Each outer wing panel of a drone needs a main spar, bonded between plywood skins 0.8 mm thick that share its bending. Measured along the spar from its inner end, it has 1,547 mm to the tip rib, and the skins' inner faces close evenly from about 60 to 29 mm apart. A metal sleeve beside its first 280 mm, with plywood wedges glued in between, feeds in the wing's moment; at 316 mm this is still 238 N·m at 3.8 g, where the chord is 367 mm. Ribs with tabs 6.5 mm high and 3 mm thick meet it at 139, 275, 448, 621, 833, 1,047 and 1,474 mm; the tabs' middles lie 8, 7, 7, 7, 6, 5 and 4 mm above the wing's chord plane. Two per aircraft, 120 a year; keep it light.

The spar tapers along its length and is glued to wood all round. A spruce plank 12 mm thick, with the grain along it, suits both: it is light, bonds like the skins and can be routed flat in one setting.

I keep it solid beside the sleeve, where load comes in. Beyond that, five pockets 8 mm deep between the ribs leave a 4 mm web, with a flange of a fifth of the height above and below. At 316 mm the spar is 53 mm high with a modulus of about 4,900 mm³. Alone it would see 49 MPa, too much for spruce in compression. The skins add about as much stiffness again even if they are only half as stiff as spruce, which brings it to some 25 MPa.

Seven 8 mm holes near mid-height, where bending stress is low, take the rib tabs and set the ribs' places. Around each rib the wood stays full thickness.

CAD program (CadQuery, mm):

```python
"""Outer spar. Laid flat, X along its swept length, Y up from the wing's chord plane."""

import math
import cadquery as cq


class Panel:
    """A lifting surface of a NACA four-digit section, with a straight trailing edge."""

    def __init__(self, chord, taper, thick, camber, skin, tail=0.3):
        self.chord = chord  # at x = 0
        self.taper = taper  # chord lost a millimetre of span
        self.thick = thick
        self.camber = camber
        self.skin = skin
        self.tail = tail  # half the gap between the skins at the trailing edge


BOND = 0.1  # glue line
SEAM = 0.5  # gap between panels that come apart
ROOT_CHORD, TIP_CHORD, TIP_X = 520, 200, 2400
WING = Panel(ROOT_CHORD, (ROOT_CHORD - TIP_CHORD) / TIP_X, 0.15, 0.02, 0.8, BOND / 2)  # NACA 2415
BOOM_X, NACELLE_W = 800, 52
OUTER_ROOT = BOOM_X + NACELLE_W / 2 + SEAM
RIB_T = 3
HEAVY_RIB_T = 6
OUTER_SPAR_AT, OUTER_SPAR_T = 0.35, 12  # share of the chord behind the leading edge
POCKET_DEPTH, POCKET_LAND, POCKET_R, SPAR_FLANGE = 8, 14, 6.5, 0.2  # in the outer spar; a flange's share of its height
TAB_HOLE = 8
SLEEVE_RIBS = (970, 1106)
AILERON_RIBS = (1450, 1875, 2300)
BAY_RIBS = (1278, 1662)  # they halve the two bays that bear most
TIP_RIB = 2375


def inset(limits, by):
    return min(limits) + by, max(limits) - by


def chord(p, x):
    return p.chord - p.taper * abs(x)


def contour(p, x, s):
    """The outer surface: s runs from -1 at the trailing edge below, through 0 at the nose, to 1 above."""
    u, c = s * s, chord(p, x)
    half = 5 * p.thick * (0.2969 * abs(s) - 0.126 * u - 0.3516 * u**2 + 0.2843 * u**3 - 0.1036 * u**4)
    mean = p.camber * (u * (0.8 - u) / 0.16 if u < 0.4 else (0.2 + 0.8 * u - u * u) / 0.36)
    return c * (1 - u), c * mean + math.copysign(c * half + (p.skin + p.tail) * u, s)


def under(p, x, s, depth):
    """The point that lies so deep under the surface, in the same section."""
    (y, z), (y0, z0), (y1, z1) = (contour(p, x, s + ds) for ds in (0, -1e-4, 1e-4))
    run = math.hypot(y1 - y0, z1 - z0)
    ny, nz = (z0 - z1) / run, (y1 - y0) / run
    sweep = sum((a - b) * n for a, b, n in zip(contour(p, abs(x) + 1, s), (y, z), (ny, nz)))
    return x, y + ny * depth * math.hypot(1, sweep), z + nz * depth * math.hypot(1, sweep)


def station(p, x, y, side, depth=0):
    """The s at which the upper (1) or lower (-1) surface passes y."""
    low, high = 0, 1
    for _ in range(30):
        s = (low + high) / 2
        low, high = (s, high) if under(p, x, side * s, depth)[1] > y else (low, s)
    return side * s


def height(p, x, y, side, depth=0):
    return under(p, x, station(p, x, y, side, depth), depth)[2]


def outer_spar_y(x):
    return chord(WING, x) * (1 - OUTER_SPAR_AT)


OUTER_SPAR_X = (OUTER_ROOT + HEAVY_RIB_T + 0.8, TIP_RIB - 0.8)
OUTER_SPAR_SWEEP = math.degrees(math.atan(WING.taper * (1 - OUTER_SPAR_AT)))


def along_spar(x):
    return (x - OUTER_SPAR_X[0]) / math.cos(math.radians(OUTER_SPAR_SWEEP))


def spar_edge(x, side):
    return side * min(side * height(WING, x, outer_spar_y(x) + k * OUTER_SPAR_T / 2, side, WING.skin + BOND / 2) for k in (-1, 0, 1))


def tab_z(x):
    return round(WING.camber * chord(WING, x))


OUTER_RIBS = SLEEVE_RIBS + AILERON_RIBS + BAY_RIBS
TAB_HOLES = [(along_spar(x + RIB_T / 2), tab_z(x)) for x in sorted(OUTER_RIBS)]


def spar_pockets():
    """Between the ribs, outboard of the joiner's sleeve: the four corners of each."""
    flange = lambda x, side: spar_edge(x, side) - side * SPAR_FLANGE * (spar_edge(x, 1) - spar_edge(x, -1))
    ribs = sorted(AILERON_RIBS + BAY_RIBS)
    bays = [inset(bay, POCKET_LAND) for bay in zip((SLEEVE_RIBS[1] + 2 * POCKET_LAND, *ribs), ribs)]
    return [[(along_spar(x), flange(x, side)) for x, side in ((x0, -1), (x1, -1), (x1, 1), (x0, 1))] for x0, x1 in bays]


def spar_pocket(corners):
    return cq.Sketch().polygon([*corners, corners[0]]).vertices().fillet(POCKET_R).reset()


x0, x1 = OUTER_SPAR_X
spar = (
    cq.Workplane("XY")
    .polyline([(along_spar(x), spar_edge(x, side)) for x, side in ((x0, -1), (x1, -1), (x1, 1), (x0, 1))])
    .close()
    .pushPoints(TAB_HOLES)
    .circle(TAB_HOLE / 2)
    .extrude(OUTER_SPAR_T)
)
pockets = (
    cq.Workplane("XY", origin=(0, 0, OUTER_SPAR_T))
    .placeSketch(*[spar_pocket(corners) for corners in spar_pockets()])
    .extrude(-POCKET_DEPTH)
)

result = spar.cut(pockets)
```
